- Winds the pull line of a small gripper on a worm gear motor. Datum: the tops of the motor's bosses, on the shaft's axis.
- Shaft: 6 mm, ending 14 mm up, with a flat 2.5 mm from the axis over its last 12 mm.
- Motor: 0.55 N m rated, 0.6 at most.
- Line: two braided strands of 0.6 mm, side by side, leaving nearly level at about 11 mm up. The pull is 68 N at the set grip and 100 N at the limit.
- Stroke: 19 mm, in less than one turn.
- Surroundings: a round well 16.8 mm across and 7.5 mm deep, whose top is 15 mm up. Below it, a 5 mm hole in the housing's side, 4.5 mm up, lets a hex key reach the drum. The line's end knot must stay below that top.
- The line must come off for replacement.
- Ten a year.

Torque and pull settle the radius: 0.6 N m / 100 N = 6 mm to the middle of the line. The set grip then takes 68 x 6 = 0.41 N m, and the 19 mm stroke takes 181 degrees, so no layer crosses another.

The drum is turned from 6061-T6 aluminium, 16 mm across and 14.5 long. Its groove is 2.5 mm wide, which lets the two strands lie side by side on a barrel of 5.7 mm radius. A small lip at the top of the bore rests on the shaft's end. That sets the height without a gauge and leaves 0.5 mm above the bosses.

An M4 set screw through the solid lower part bears on the shaft's flat and ends inside the rim. The line comes up through a 1.4 mm hole in the top flange, and its knot lies beside a 9 mm collar, 1.6 mm high, below the well's top. Tumbling smooths the rims, but hardly reaches the hole's edge inside the groove, where the loaded line turns up. Abrasive cord drawn through the hole rounds that edge before the line goes in.

The model, in build123d:

```python
"""Drum. Its lip rests on the shaft's end, and a set screw bears on the shaft's flat; z = 0 faces the motor, 0.5 above the tops of its bosses."""

from build123d import *

EDGE = 0.5
M4 = 4
LINE_D = 0.6
SHAFT_D = 6
DRUM_R, DRUM_D, DRUM_L, DRUM_BORE, DRUM_LIP_D, DRUM_FLANGE, DRUM_GROOVE = 6, 16, 14.5, 13.5, 5, 1.2, 2.5
COLLAR_D, COLLAR_H = 9, 1.6  # round the shaft's end; the line's knot lies beside it, below the well's top
ANCHOR_Z = DRUM_L - COLLAR_H
GROOVE_Z = ANCHOR_Z - DRUM_FLANGE - DRUM_GROOVE / 2
SET_Z = 4
ANCHOR_R = 6.5
ANCHOR_D = 1.4
ANCHOR_TURN = -120

barrel, rim_r, collar, bore, lip = DRUM_R - LINE_D / 2, DRUM_D / 2, COLLAR_D / 2, SHAFT_D / 2, DRUM_LIP_D / 2
low, high = GROOVE_Z - DRUM_GROOVE / 2, GROOVE_Z + DRUM_GROOVE / 2
with BuildPart() as part:
    with BuildSketch(Plane.XZ):
        Polygon((bore + EDGE, 0), (rim_r - EDGE, 0), (rim_r, EDGE), (rim_r, low), (barrel, low), (barrel, high), (rim_r, high), (rim_r, ANCHOR_Z),
                (collar, ANCHOR_Z), (collar, DRUM_L), (lip, DRUM_L), (lip, DRUM_BORE), (bore, DRUM_BORE), (bore, EDGE), align=None)
    revolve(axis=Axis.Z)
    with Locations(Pos(rim_r, 0, SET_Z) * Rot(0, 90, 0)):
        Hole(M4 / 2, rim_r)
    with Locations(Rot(0, 0, ANCHOR_TURN) * Pos(ANCHOR_R, 0, ANCHOR_Z)):
        Hole(ANCHOR_D / 2, DRUM_FLANGE)

result = part.part
```
